A 2 kg quadcopter stands on two legs, one each side, which hirers break now and then. This part joins a leg to the body. Datum: the point where the leg's axis meets the underside of the body's 2 mm plate; x points outward.
- The leg is a tube, 16 mm outside and 14 mm bore, leaning outward by 20°. Its top end lies 21.8 mm down its axis.
- The plate has M3 holes at x −6 and +12, y ±15.5.
- A hard landing pushes up with 29 N at x = +61. Nose first, the same force acts up to 125 mm ahead.
- From 10 mm below the plate down, trays slide past inboard of x = −8.5.
- A leg must be changed with hand tools, without taking this part off.
- Wet grass, 4,000 a year.

Nose first is the worst case: 29 × 125 = 3.6 N·m, or 117 N on a pair of bolts over 31 mm. The outward lever adds 29 × 58 / 18 = 93 N a pair, so one bolt pulls some 105 N, modest for nylon with washers. PA6-GF30, moulded, gives the leaning tube and its flange in one piece.

The leg enters a 16.1 mm bore for 23 mm and stops on a shoulder. The shell is 21 mm across, with a wall of 2.45 mm. A 1.4 mm slit and two M2.5 pinch screws near the mouth close it, so a leg comes out with a key and a spanner. The ears are 4 mm thick and blend into the shell with 2 mm radii.

The flange is 31 x 40 mm, with level seats 3 mm thick for the nuts. It is shifted 3 mm outward, toward the load.

The mould parts in the plane of the slit. The bolt holes stand 20° off the bore, so they are drilled in a jig.

The model, in CadQuery:

```python
"""Leg socket."""

from math import cos, hypot, radians, sin, tan
import cadquery as cq

HEIGHT = 221
BAY = 40
SHEET = 1.5
THICK_SHEET = 2
BAY_TOP = HEIGHT - SHEET
BAY_FLOOR = BAY_TOP - BAY
BELLY = BAY_FLOOR - THICK_SHEET
M3_HOLE = 3.2
M2_5_HOLE = 2.7
LEAD_IN = 0.4  # at the mouth of the bore
DRAFT = 0.6
SPLAY = 20
LEG_D, LEG_BORE, LEG_L = 16, 14, 150
SLEEVE_D = 18
SKID_Z = SLEEVE_D / 2
CLAMP_PLAY, SLIT = 0.1, 1.4  # the slits stay open when the screws are tight
EAR_T, EAR_R = 4, 3.5
EAR_BLEND, EAR_BACK = 2, 0.5  # pinch ears blend into their shells, and stand back from the mouth
PINCH_GRIP = SLIT + 2 * EAR_T
TEE_SEAT = 7.5
LEG_REACH = (BELLY - SKID_Z) / cos(radians(SPLAY))  # from the skid's axis to the lower plate
SOCKET_D, SOCKET_L, SOCKET_BLEND = 21, 45, 0.8
SOCKET_SEAT = LEG_REACH - TEE_SEAT - LEG_L
SOCKET_SCREW_AT, SOCKET_EAR_FROM = (13.4, 41), 24
FLANGE, FLANGE_T, FLANGE_R, FLANGE_SHIFT = (31, 40), 3, 4, 3
FLANGE_BOLTS, FLANGE_RIDGE, NUT_SEAT = (18, 31), 3.5, 8.5
SIDES = (-1, 1)


def quartered(x, y):
    """A point and its mirror images about both axes."""
    return [(i * x, j * y) for i in SIDES for j in SIDES]


FLANGE_HOLES = [(FLANGE_SHIFT + x, y) for x, y in quartered(FLANGE_BOLTS[0] / 2, FLANGE_BOLTS[1] / 2)]
LEG_PLANE = cq.Plane(
    origin=(0, 0, 0),
    xDir=(cos(radians(SPLAY)), 0, sin(radians(SPLAY))),
    normal=(sin(radians(SPLAY)), 0, -cos(radians(SPLAY))),
)


def pinch_ears(screw_at, start, mouth):
    """The outline of both ears of a leg's clamp; the leg runs along y."""
    across, along = screw_at
    tip, top = across + EAR_R, mouth - EAR_BACK
    right = [(LEG_D / 2, start), (tip, along - EAR_R), (tip, top)]
    left = [(-x, y) for x, y in reversed(right)]
    return (
        cq.Sketch()
        .polygon(right + left + right[:1])
        .vertices(">X or <X")
        .fillet(EAR_R - 0.5)
    )


def ear_roots(clamp, slit_plane, shell_d):
    """The four edges in which the ears meet the shell."""
    def is_root(edge):
        at = slit_plane.toLocalCoords(edge.Center())
        return (
            edge.geomType() == "LINE"
            and abs(abs(at.z) - PINCH_GRIP / 2) < 0.01
            and abs(hypot(at.x, at.z) - shell_d / 2) < 0.01
        )
    return clamp.edges().filter(is_root)


def socket_moulding():
    """The flange's top is z = 0; the leg leans out toward +x."""
    across, along = SOCKET_SCREW_AT
    inner, outer, lean = FLANGE_SHIFT - FLANGE[0] / 2, FLANGE_SHIFT + FLANGE[0] / 2, FLANGE_RIDGE * tan(radians(SPLAY))
    slit_plane = cq.Plane(origin=(0, 0, 0), xDir=LEG_PLANE.xDir, normal=LEG_PLANE.xDir.cross(LEG_PLANE.zDir))

    shell = (
        cq.Workplane(LEG_PLANE)
        .workplane(offset=-SOCKET_D / 2)
        .circle(SOCKET_D / 2)
        .extrude(SOCKET_L + SOCKET_D / 2)
    )
    flange = (
        cq.Workplane("XZ")
        .polyline([
            (inner, FLANGE_RIDGE),
            (inner, -FLANGE_RIDGE),
            (outer + lean, -FLANGE_RIDGE),
            (outer - lean, FLANGE_RIDGE),
        ])
        .close()
        .extrude(FLANGE[1] / 2, both=True, taper=DRAFT)
        .edges()
        .filter(lambda e: abs(e.Center().y) > FLANGE[1] / 2 - 0.1 and abs(e.Center().z) < 0.1)
        .fillet(FLANGE_R)
    )
    above = cq.Workplane("XY").box(4 * FLANGE[0], 4 * FLANGE[1], SOCKET_L, centered=(True, True, False))
    socket = (
        shell.union(flange)
        .cut(above)
        .edges()
        .filter(lambda e: e.Center().z < -1 and abs(abs(e.positionAt(0.5).y) - SOCKET_D / 2) < 0.1)
        .fillet(SOCKET_BLEND)
    )

    # Level seats for the nuts in the drafted underside
    seats = (
        cq.Workplane("XY", origin=(FLANGE_SHIFT, 0, -FLANGE_T))
        .pushPoints([(0, side * FLANGE[1] / 2) for side in SIDES])
        .rect(2 * FLANGE[0], 2 * NUT_SEAT)
        .extrude(FLANGE_T - FLANGE_RIDGE)
    )
    socket = socket.cut(seats)

    # Pinch ears on both sides of the slit
    ears = (
        cq.Workplane(slit_plane)
        .placeSketch(pinch_ears(SOCKET_SCREW_AT, SOCKET_EAR_FROM, SOCKET_L))
        .extrude(PINCH_GRIP / 2, both=True, taper=DRAFT)
    )
    socket = ear_roots(socket.union(ears), slit_plane, SOCKET_D).fillet(EAR_BLEND)

    bore_r = (LEG_D + CLAMP_PLAY) / 2
    bore = (
        cq.Workplane(slit_plane)
        .polyline([
            (0, SOCKET_SEAT - SOCKET_L),
            (LEG_BORE / 2 - SOCKET_L * tan(radians(DRAFT)), SOCKET_SEAT - SOCKET_L),
            (LEG_BORE / 2, SOCKET_SEAT),
            (bore_r, SOCKET_SEAT),
            (bore_r, SOCKET_L - LEAD_IN),
            (bore_r + LEAD_IN, SOCKET_L),
            (0, SOCKET_L),
        ])
        .close()
        .revolve(360, (0, 0, 0), (0, 1, 0))
    )
    slit = (
        cq.Workplane(slit_plane)
        .moveTo(0, (SOCKET_SEAT + SOCKET_L) / 2)
        .rect(2 * SOCKET_D, SOCKET_L - SOCKET_SEAT)
        .extrude(SLIT / 2, both=True)
    )
    screws = (
        cq.Workplane(slit_plane)
        .pushPoints([(side * across, along) for side in SIDES])
        .circle(M2_5_HOLE / 2)
        .extrude(PINCH_GRIP / 2, both=True)
    )
    return socket.cut(bore).cut(slit).cut(screws)


result = (
    socket_moulding()
    .copyWorkplane(cq.Workplane("XY"))
    .pushPoints(FLANGE_HOLES)
    .hole(M3_HOLE, FLANGE_T)
)
```
